Needle valves on the roof of a laboratory oven are set by finger and thumb. Each needs a knob on its stem; 800 a year.

Heights are from the point where the stem's knurl begins.
- Stem: stainless, 3.3 mm across the knurl, 4.5 long, with a 0.4 chamfer at the top. Below the knurl it widens to 4.0.
- A hexagon nut, 12.7 across flats, ends 3 below with the valve shut. The stem rises 3 more in four turns.
- Torque: about 0.2 N·m, both ways. The knob must not slip or work off.
- The stem may reach 100 °C. Alcohol is used for wiping.
- The top should be closed, hiding the stem's end.

Glass-filled nylon 6 stands 100 °C and alcohol, and it is stiff enough to grip a knurl. Injection moulding gives the closed top and the hollow underside in one shot.

The bore is 3.20 mm for a 3.3 mm knurl, so the knob presses on; there is no screw. Moulding holds such a bore to about ±0.05 mm, which leaves 0.05 to 0.15 mm for the knurl to bite. A bore of 3.27 mm, only 0.03 mm under the knurl, could come out at 3.32 mm, and the knob would be loose. The bore is 4.5 mm deep, and the stem's end meets its floor, which sets the height. The hold at 0.2 N·m is still to be tested.

At 19 mm across, the knob stands out past the nut's 14.7 mm corners, and the fingers need about 21 N at the rim. It is 6.5 mm high, with a 1 mm radius round the top.

A ring-shaped hollow separates the 7 mm hub from the rim. Hub, rim and top are then all about 2 mm thick, so the top doesn't sink. Rim and hollow have draft toward the open side.

The part in OpenSCAD (millimetres):

```openscad
// Valve knob.

$fn = 96;

STEM_TOP = 35;  // this and KNOB_Z count from lower on the valve; the knob's own z = 0 is where the knurl begins
KNOB_D = 19;
KNOB_H = 6.5;
KNOB_Z = 30.5;
KNOB_SEAT = 3.3;  // across the stem's knurl
BITE = 0.1;  // the bore is this much narrower than the knurl; moulding varies it by 0.05 either way

r = KNOB_D / 2;
seat = STEM_TOP - KNOB_Z;
below = 2;  // the profiles run on past the open face, so only their top corners are rounded
eps = 0.01;

module rounded(radius) {
    offset(r = radius) offset(delta = -radius) children();
}

module body() {
    intersection() {
        rounded(1)
            polygon([
                [-below, -below],
                [r + 0.15 * below / KNOB_H, -below],
                [r - 0.15, KNOB_H],
                [-below, KNOB_H]
            ]);
        square([r + 1, KNOB_H + 1]);
    }
}

module hollow() {
    rounded(0.5)
        polygon([
            [3.5 - 0.1 * below / seat, -below],
            [r - 2 + 0.2 * below / seat, -below],
            [r - 2.2, seat],
            [3.6, seat]
        ]);
}

module knob() {
    rotate_extrude()
        difference() {
            body();
            hollow();
            translate([-eps, -eps])
                square([(KNOB_SEAT - BITE) / 2 + eps, seat + eps]);
        }
}

knob();
```
